This is the lower half of a switch housing that clamps round a 22.2 mm handlebar. Sizes run from the bar's axis and the grip's end: x toward the rider, y along the bar, z up. The upper half meets it at z 0 on a rim of 67 by 53 mm, drawn down by two M5 screws from below at x ±17, y 37, into brass inserts whose 7.9 mm heads lie flush with the upper half's face. Inside are a turn switch, on two ears with undersides at z −15 (x −23, y 6.4 and x 19.4, y 28.7), and a 17 by 9.8 mm horn button at z −33.4; button and turn lever (z −14.8) pass the rear wall near y 14, turned 8 degrees toward the grip. The lever swings 17 degrees either way and is pushed in 4 mm. The button's contact block, 17 by 10 mm and 1.5 mm thick, stands on edge at x −0.3, y 17.4 and takes the thumb's 100 N. A 28.4 mm choke drum turns in the inboard wall, and its washer pushes 85 N on a face at y 43.2. When the choke is released, the drum's lug, 21 mm in radius, lands on a stop at z 0, from x −19.8 outward. The choke cable (8 mm elbow, 6 x 6 mm nipple) drops at x −15, y 47.2. A harness, 9 mm thick at its tie, leaves at x −2.2, z −25. Rain gets in. Yearly need: 200,000.

The shell has to grip the bar, carry two switches and a choke, and let water out. It is moulded in PA6-GF30, stiff enough for the clamp, with 2.2 mm walls, and parts at the rim.

Two ribs, at y 33.3 and 42, stand either side of the screws. Their seats are 0.15 mm shallow, so they grip before the halves meet. The second rib also takes the choke's washer, and its edge is bevelled to squeeze the washer as the shells close. The harness's tie is trapped between the ribs, so a pull stops there. The ribs' 9 mm seats open upward through a 7.2 mm throat: the harness is pressed flat and laid in.

The cable's elbow bears on a shoulder in a guide. A 6.4 mm square slot along the guide lets the nipple through crosswise.

Bosses carry the turn switch, and rails guide the button. A 1.2 mm lip inside the rim sheds rain, and three 3 mm drains empty the three rooms. The choke's stop walls off a fourth pocket, in the front inboard corner, which would hold about 1.3 ml of water, so it has a 3 mm drain of its own, at x −23.7, y 45.3.

The part in FreeCAD (millimetres):

```python
"""Lower shell."""

import FreeCAD as App
import Part
from FreeCAD import Vector
from math import radians, tan

DRAFT, RIB_DRAFT, PLAY, REACH = 1, 0.6, 0.2, 40  # REACH runs past the shells' walls
WALL = 2.2
LENGTH = 53.4
BAND = [(-0.5, -29.6, 24.2), (2.5, -33, 26.6), (55, -39.4, 34.8)]  # y, front, rear
CONE = [(18, -35.7, 39.7, 47), (37, -33.1, 28.2, 34.8), (54, -26.6, 18, 23)]  # y, front, rear, top
SIDE_LEAN, CONE_SHIFT = 3, 5  # the arches' lean at the seam; the cone's crown lies behind its middle
DEPTH, BOTTOM_SCALE, BOTTOM_SHIFT, BOTTOM_R = 42, (0.79, 0.97, 1), -3.5, 2.5  # lower shell
LIP_H, RIB_T = 1.2, 1.8
BAR_D, PINCH = 22.2, 0.15  # standard 7/8 inch handlebar; the seats either side of the screws close PINCH under it
SADDLE_Y, SADDLE_T, PARTITION_Y, PARTITION_T = 33.3, 2, 42, 2.4  # the two ribs that carry those seats
CLAMPS, CLAMP_BOSS_D, CLAMP_HOLE_D, CLAMP_SEAT, CLAMP_POCKET_D = [(-17, 37), (17, 37)], 10, 5.3, -27, 10.2
BOSS_D = 5.8
PILOT_D = 2.3
DRAINS, DRAIN_D = [(-14, 12), (5, 37.5), (7, 47.5), (-23.7, 45.3)], 3  # one in each room, and one in the pocket behind the choke's stop
DRUM_D = 28.4
LUG_R = 21
CABLE_R = 15
WASHER_OD = 32
RAMP_DEPTH, RAMP_ANGLE = 0.9, 22  # lead-in on the partition, which squeezes the washer as the shells close
GUIDE_AT, GUIDE_D, GUIDE_SEAT, GUIDE_TOP, GUIDE_SLOT = (-CABLE_R, 47.2), 8.2, -33, -31, 6.4  # the cable's 8 mm elbow bears on the seat; the nipple passes the square slot crosswise
HEAD_H = 0.8
SHANK_L = 1.5
PROUD = 0.3
BOARD_T = HEAD_H + SHANK_L - PROUD
BLOCK_L = 17
BLOCK_W = 10
TURN_AT, TURN_YAW = Vector(13.6, 15.4, -21.6), -8
LEVER_WALL_X = 12
LEVER_WINDOW = (17, 7)
KNOB_RECESS, RECESS_DEPTH = (21, 10), 1
CASE_REAR = 7
LEDGE = 4.8
CASE_TOP = 8.8
TURN_EARS = [(-35, -14), (3.9, 14)]
TURN_EAR_T = 2.2
EAR_B, EAR_Y = TURN_EARS[1]
LEVER_Z = (LEDGE + CASE_TOP) / 2
HORN_W = 17
HORN_H = 9.8
HORN_BACK = -7.5
HORN_FACE = -10
HORN_STROKE = 2.5
HORN_Z, HORN_PLAY, HORN_WALL_X, RAIL_PITCH = -11.8, 0.15, 3.9, 10  # a gloved thumb passes under the turn knob
TURN_SEAT, TURN_PILOT = TURN_AT.z + CASE_TOP - TURN_EAR_T, 9
EXIT_X = -2.2
EXIT_Z = -25
EXIT_D = 12.8
NECK_D = 9
THROAT_W = 7.2
UP = Vector(0, 0, 1)
TURN = App.Placement(TURN_AT, App.Rotation(UP, TURN_YAW))
TURN_BOSSES = [tuple(TURN.multVec(Vector(x, y, 0)))[:2] for x, y in TURN_EARS]


def slope(angle):
    return tan(radians(angle))


def turned(solid):
    """Moves a solid out of the turn switch's own frame."""
    solid.Placement = TURN * solid.Placement
    return solid


def outline(x0, x1, y0, y1, z=0, r=0):
    """A level rectangle, its corners rounded by r."""
    if not r:
        corners = [Vector(x0, y0, z), Vector(x1, y0, z), Vector(x1, y1, z), Vector(x0, y1, z)]
        return Part.makePolygon(corners + corners[:1])
    centres = [(x1 - r, y1 - r, 0), (x0 + r, y1 - r, 90), (x0 + r, y0 + r, 180), (x1 - r, y0 + r, 270)]
    arcs = [Part.makeCircle(r, Vector(x, y, z), UP, angle, angle + 90) for x, y, angle in centres]
    edges = []
    for arc, following in zip(arcs, arcs[1:] + arcs[:1]):
        edges += [arc, Part.makeLine(arc.Vertexes[1].Point, following.Vertexes[0].Point)]
    return Part.Wire(edges)


def strip(z, x0, x1, width, y, height, flare, r=0):
    """A rectangular block from x0 to x1 that widens by flare degrees along its height."""
    grow = abs(height) * slope(flare)
    y0, y1 = y - width / 2, y + width / 2
    base = outline(x0, x1, y0, y1, z, r)
    end = outline(x0 - grow, x1 + grow, y0 - grow, y1 + grow, z + height, r + grow if r else 0)
    return Part.makeLoft([base, end], True, True)


def pillars(places, d, z0, z1, flare=0, edge_at=0):
    """Round bosses or holes, d across at z0, that widen by flare degrees toward z1.
    The straight edge up their side stands edge_at degrees from x, best where a rib swallows it."""
    length = abs(z1 - z0)
    low, high = d / 2, d / 2 + length * slope(flare)
    if z1 < z0:
        low, high = high, low
    solids = []
    for x, y in places:
        foot = Vector(x, y, min(z0, z1))
        if flare:
            pillar = Part.makeCone(low, high, length, foot)
        else:
            pillar = Part.makeCylinder(d / 2, length, foot)
        solids.append(pillar.rotated(foot, UP, edge_at))
    return solids


def arch(y, front, rear, top):
    crown, lean = (front + rear) / 2 + CONE_SHIFT, top * slope(SIDE_LEAN)
    start, crest, end = Vector(front, y, 0), Vector(crown, y, top), Vector(rear, y, 0)
    edges = []
    for poles in ([start, Vector(front + lean, y, top), crest], [crest, Vector(rear - lean, y, top), end]):
        curve = Part.BezierCurve()
        curve.setPoles(poles)
        edges.append(curve.toShape())
    return Part.Wire(edges + [Part.makeLine(end, start)])


def rim(inset=0):
    """The face at the seam: the band that carries the switches, met at a crease by the cone that falls to the choke ring."""
    steep = 1.2 * inset
    fronts = [Vector(f + inset, y + inset / 3, 0) for y, f, r in BAND]
    rears = [Vector(r - inset, y + inset / 3, 0) for y, f, r in BAND]
    band = Part.Face(Part.makePolygon(fronts + rears[::-1] + fronts[:1]))
    ends = Part.makePlane(4 * REACH, LENGTH - 2 * inset, Vector(-2 * REACH, inset, 0))

    cone = Part.makeLoft([arch(y, f + steep, r - steep, t - steep) for y, f, r, t in CONE], True, False, False, 8)
    # the cone's two long edges at the seam, carried on straight to the grip's end
    sides = [e for e in cone.Edges if e.BoundBox.ZMax < 0.1 and e.BoundBox.YLength > 1]
    front, rear = sorted(sides, key=lambda e: e.CenterOfMass.x)
    front_0, front_1 = sorted((v.Point for v in front.Vertexes), key=lambda p: p.y)
    rear_0, rear_1 = sorted((v.Point for v in rear.Vertexes), key=lambda p: p.y)
    straight = Part.makePolygon([rear_0, Vector(rear_0.x, -1, 0), Vector(front_0.x, -1, 0), front_0])
    falling = Part.Face(Part.Wire([front, Part.makeLine(front_1, rear_1), rear] + straight.Edges))
    return band.common(ends).common(falling).Faces[0]


def lower_body(inset=0):
    share = 1 - inset / DEPTH
    sx, sy, sz = (1 - (1 - s) * share for s in BOTTOM_SCALE)
    top = rim(inset)
    bottom = top.transformGeometry(App.Matrix(
        sx, 0, 0, BOTTOM_SHIFT * share,
        0, sy, 0, (1 - sy) * LENGTH / 2,
        0, 0, sz, inset - DEPTH,
        0, 0, 0, 1,
    ))
    return Part.makeLoft([top.OuterWire, bottom.Wires[0]], True, True)


def seam(inner, outer, height):
    """A band between two depths under the skin: the lip, or its rebate."""
    up = Vector(0, 0, height)
    return rim(outer).extrude(up).cut(rim(inner).extrude(up))


def bores():
    """Clear of the lip: the seat that steadies the grip's end, the two that clamp, and the choke ring's bearing."""
    tools = []
    for y, length, d, sunk in ((-1, WALL + 2, BAR_D, 0), (SADDLE_Y - 2, PARTITION_Y - SADDLE_Y + 4, BAR_D, PINCH), (LENGTH - WALL - 0.6, WALL + 2, DRUM_D + 2 * PLAY, 0)):
        left, right, up = Vector(-d / 2, y, sunk), Vector(d / 2, y, sunk), Vector(0, 0, 2 * LIP_H)
        seat = Part.Arc(left, Vector(0, y, sunk - d / 2), right).toShape()
        sides = Part.makePolygon([right, right + up, left + up, left])
        tools.append(Part.Face(Part.Wire([seat] + sides.Edges)).extrude(Vector(0, length, 0)))
    return tools


def washer_ramp():
    """Bevels the partition along the seam and round the bar's seat, on the washer's side."""
    y, depth = PARTITION_Y + PARTITION_T / 2 - RAMP_DEPTH, RAMP_DEPTH + PLAY
    rise = depth / slope(RAMP_ANGLE)
    d = BAR_D - 4 * PINCH
    x = WASHER_OD / 2 + 0.5
    corners = [Vector(-x, y, 0), Vector(-x, y + depth, -rise), Vector(-x, y + depth, rise)]
    bevel = Part.Face(Part.makePolygon(corners + corners[:1])).extrude(Vector(2 * x, 0, 0))
    return [bevel, Part.makeCone(d / 2, d / 2 + rise, depth, Vector(0, y, 0), Vector(0, 1, 0))]


def block_posts(width, depth):
    """Two grooved posts for a contact block, from their open end along z; the rivets' heads stand at x = 0."""
    groove = strip(depth + 0.05, -HEAD_H - SHANK_L - 0.02, -HEAD_H + PLAY, width + 0.3, 0, -depth - 0.05, RIB_DRAFT)
    return [
        strip(0, -HEAD_H - SHANK_L - 1.4, 0.8, 2.6, side * (width / 2 + 0.4), 30, RIB_DRAFT).cut(groove)
        for side in (-1, 1)
    ]


def nipple_way(end):
    """The square slot for the choke cable's nipple, from the guide's top down or up to the height end."""
    x, y = GUIDE_AT
    return strip(GUIDE_TOP, x - GUIDE_SLOT / 2, x + GUIDE_SLOT / 2, GUIDE_SLOT, y, end - GUIDE_TOP, RIB_DRAFT, 0.4)


def bottom_pockets(grow=0):
    """The choke cable's guide, the clamp screws' holes with room for their heads, and coring under the turn switch's bosses.
    The rear pocket opens through the sloping wall. The holes are narrowest at the seam, where their rims bear on the inserts."""
    top, height = CLAMP_SEAT + 1.2 * grow, -CLAMP_SEAT - DEPTH - 4
    d = CLAMP_POCKET_D + 2 * grow
    d_end = d + 2 * abs(height) * slope(DRAFT)
    x, y = CLAMPS[1]
    slots = []
    for z, r in ((top, d / 2), (top + height, d_end / 2)):
        slots.append(Part.Wire([
            Part.makeCircle(r, Vector(x, y, z), UP, 90, 270),
            Part.makeLine(Vector(x, y - r, z), Vector(x + 12, y - r, z)),
            Part.makeCircle(r, Vector(x + 12, y, z), UP, -90, 90),
            Part.makeLine(Vector(x + 12, y + r, z), Vector(x, y + r, z)),
        ]))
    return [
        Part.makeLoft(slots, True, True),
        *pillars(CLAMPS[:1], d, top, top + height, DRAFT, 125),
        turned(strip(top - TURN_AT.z, EAR_B - 2 - grow, REACH, 8 + 2 * grow, EAR_Y + 1.2, height, DRAFT, 1 + grow)),
        *pillars(CLAMPS, CLAMP_HOLE_D, 0, CLAMP_SEAT, RIB_DRAFT),
        *pillars(TURN_BOSSES[:1], DRAIN_D, TURN_SEAT - TURN_PILOT - 1.5, -DEPTH - 1, RIB_DRAFT),
        *pillars([GUIDE_AT], GUIDE_D + 1.8 * grow, GUIDE_SEAT + grow, -DEPTH - 1, RIB_DRAFT, 135),
        nipple_way(-DEPTH - 1),
    ]


def window(place, width, height, r, reach):
    """An opening with rounded corners, drawn on the yz plane of place, that runs back along x."""
    face = Part.Face(outline(-width / 2, width / 2, -height / 2, height / 2, 0, r))
    face.Placement = place * App.Placement(Vector(0, 0, 0), App.Rotation(Vector(1, 1, 1), 120))
    return face.extrude(Vector(reach, 0, 0))


def rear_windows(reach=16):
    """A recess into which the turn knob is pushed, and openings for its lever and the horn button."""
    at = TURN.multVec(Vector(LEVER_WALL_X, 0, LEVER_Z))
    lever = App.Placement(Vector(17, at.y, at.z), App.Rotation())
    horn = TURN * App.Placement(Vector(HORN_WALL_X, -0.3, HORN_Z), App.Rotation())
    return [
        window(lever, *KNOB_RECESS, 2, reach).cut(lower_body(RECESS_DEPTH)),
        window(lever, *LEVER_WINDOW, 1, reach),
        window(horn, HORN_W + 1.1, HORN_H + 2 * PLAY, 1.5, reach),
    ]


def harness_throat():
    """Opens the harness's seats upward: the finished harness is pressed flat and laid in, and rounds out below."""
    return strip(EXIT_Z, EXIT_X - THROAT_W / 2, EXIT_X + THROAT_W / 2, LENGTH - SADDLE_Y + 4, (LENGTH + SADDLE_Y) / 2, -EXIT_Z, DRAFT)


def harness_exit(reach=2):
    return [
        Part.makeCylinder(d / 2, LENGTH + reach - y, Vector(EXIT_X, y, EXIT_Z), Vector(0, 1, 0))
        for d, y in ((NECK_D, SADDLE_Y - 2), (EXIT_D, LENGTH - 4))
    ]


front, rear = TURN_BOSSES
# the hollow, less the ribs and bosses that stand in it
room = lower_body(WALL)
floor = min(room.Faces, key=lambda f: f.CenterOfMass.z)
room = room.makeFillet(1, floor.Edges)
standing = [
    strip(0, -REACH, REACH, PARTITION_T, PARTITION_Y, -DEPTH, RIB_DRAFT),
    # stop of the choke, released
    strip(0, -LUG_R + 1.2 - RIB_T, -LUG_R + 1.2, LENGTH - PARTITION_Y, (LENGTH + PARTITION_Y) / 2, -DEPTH, RIB_DRAFT),
    *pillars(CLAMPS, CLAMP_BOSS_D, 0, -DEPTH, RIB_DRAFT, 90),
    # the rib between the clamp screws' bosses
    strip(0, CLAMPS[0][0], CLAMPS[1][0], SADDLE_T, SADDLE_Y, -DEPTH, RIB_DRAFT),
    *bottom_pockets(2),
    *pillars([front], BOSS_D, TURN_SEAT, -DEPTH, RIB_DRAFT, -90),
    *pillars([rear], BOSS_D, TURN_SEAT, -DEPTH, RIB_DRAFT, 90),
    # ties these bosses to the walls and the clamp's boss
    strip(TURN_SEAT, front[0] - 1.5, front[0] + 1.5, 4, 2.5, -DEPTH, RIB_DRAFT),
    strip(TURN_SEAT, rear[0], REACH, RIB_T, rear[1], -DEPTH, RIB_DRAFT),
    strip(TURN_SEAT, rear[0] - 2.2, rear[0] + 1, 4, rear[1] + 2.5, -DEPTH, RIB_DRAFT),
]
horn_block = TURN * App.Placement(
    Vector(HORN_FACE - HORN_STROKE, 0, HORN_Z + BLOCK_W / 2),
    App.Rotation(Vector(1, 0, 0), 180),
)
for post in block_posts(BLOCK_L, BLOCK_W):
    post.Placement = horn_block * post.Placement
    standing.append(post)
for side in (-1, 1):
    # rails under the horn button
    standing.append(turned(strip(HORN_Z - HORN_H / 2 - HORN_PLAY, HORN_BACK - HORN_STROKE, HORN_WALL_X + WALL, RIB_T, side * RAIL_PITCH / 2, -6, DRAFT)))
    # guides beside it, which also carry the turn case
    standing.append(turned(strip(-BOARD_T, HORN_FACE - HORN_STROKE + 0.4, CASE_REAR + WALL, RIB_T - 0.4, side * (HORN_W + RIB_T + 0.2) / 2, -20, RIB_DRAFT)))
for solid in standing:
    room = room.cut(solid)

shell = lower_body()
shell = shell.makeFillet(BOTTOM_R, [e for e in shell.Edges if e.CenterOfMass.z < -1])
shell = shell.cut(room).fuse(seam(WALL - 0.1, WALL / 2 + 0.05, LIP_H))
openings = [
    *bores(),
    *washer_ramp(),
    *bottom_pockets(),
    nipple_way(CLAMP_SEAT + 3),
    *rear_windows(),
    harness_throat(),
    *harness_exit(),
    *pillars(TURN_BOSSES, PILOT_D, TURN_SEAT, TURN_SEAT - TURN_PILOT, -RIB_DRAFT),
    *pillars(DRAINS, DRAIN_D, WALL + 1 - DEPTH, -DEPTH),
]
for solid in openings:
    shell = shell.cut(solid)

result = shell.removeSplitter()
Part.show(result)
```
